On the side of a robot gripper sits a small block that carries a push button and the outlet for a sensor lead. Please design it; 300 a year.

z = 0 is the robot's flange face, positive toward the fingertips. The gripper's case has a flat seat 32 mm from the axis, 24.2 mm wide, from z = 0 to 27, with shallow side walls. On its centre line are an M8 thread at z = 13, through a 6 mm wall, and a 4 mm lead hole at z = 20.5. The button has an M8 barrel 20 mm long under a 13.5 mm head, and must not stick out inside the case. The outlet is a bought part with two M2.5 screws. It bolts to one side of the block, 39 mm from the gripper's axis, with screws at z = 5 and 12.5, and its lead goes in at z = 20.5 in a 4 mm bush. Hands will press and knock it.

The button can do the fastening. Its barrel passes a plain 8.2 mm hole and screws into the case, which clamps the block under the button's head. With 20 mm of barrel and 6 mm of wall, the block is 14 mm thick, and the barrel ends flush inside. The seat's side walls stop the 24 mm wide block from turning.

It is milled from 6061 flat bar, 26 mm tall, and starts 1 mm clear of the flange plane. Hands press and knock it, and sharp outer edges would scratch them. So the four edges of its front face and the four that run from there back to the seat are rounded to 1 mm.

The lead has to turn a corner, from the side face to the hole in the case. A slot in the back, 18 by 4.4 mm and 9.5 mm deep, lets it do so, and leaves 4.5 mm of metal in front. A 4 mm hole from the side opens into the slot. The M2.5 threads are 5.2 mm deep, and their holes end 1.8 mm short of the button's hole.

The model, in CadQuery:

```python
"""Connector block. The flange face, z = 0 in the brief, lies at z = 76 here; x runs outward from the gripper's axis."""

import cadquery as cq

FLANGE_Z = 76
CASE_END = 103
BLOCK_FROM = 32
BLOCK_TO = 46
BLOCK_W = 24
BLOCK_EDGE = 1  # radius of the edges that hands meet
BUTTON_Z = 89
BUTTON_HOLE = 8.2
LEAD_Z = 96.5

LEAD_HOLE = 4
LEAD_DEPTH = 6
OUTLET_X = 39
SCREW_D, SCREW_PITCH, SCREW_DEPTH = 2.5, 0.45, 5.2
OUTLET_SCREWS = [(0, z) for z in (81, 88.5)]
BLOCK_TOP, BLOCK_SLOT = FLANGE_Z + 1, (18, 4.4, 9.5)  # the wires' way to the outlet: long, wide, deep

seat = cq.Workplane("YZ", origin=(BLOCK_FROM, 0, 0))
outlet = cq.Workplane("XZ", origin=(OUTLET_X, -BLOCK_W / 2, 0))

side_block = (
    cq.Workplane("XY", origin=(BLOCK_FROM, 0, BLOCK_TOP))
    .box(BLOCK_TO - BLOCK_FROM, BLOCK_W, CASE_END - BLOCK_TOP, centered=(False, True, False))
    .edges(">X or |X")  # all but those on the seat
    .fillet(BLOCK_EDGE)
)

# wire slot and button hole
side_block = (
    side_block.copyWorkplane(seat)
    .pushPoints([(0, LEAD_Z)])
    .slot2D(*BLOCK_SLOT[:2])
    .cutBlind(BLOCK_SLOT[2])
    .copyWorkplane(seat)
    .pushPoints([(0, BUTTON_Z)])
    .circle(BUTTON_HOLE / 2)
    .cutThruAll()
)

# tapped holes, each with its core hole two pitches deeper, and the lead's hole
side_block = (
    side_block.copyWorkplane(outlet)
    .pushPoints(OUTLET_SCREWS)
    .hole(SCREW_D, SCREW_DEPTH)
    .copyWorkplane(outlet)
    .pushPoints(OUTLET_SCREWS)
    .hole(SCREW_D - SCREW_PITCH, SCREW_DEPTH + 2 * SCREW_PITCH)
    .copyWorkplane(outlet)
    .pushPoints([(0, LEAD_Z)])
    .hole(LEAD_HOLE, LEAD_DEPTH)
)

result = side_block
```
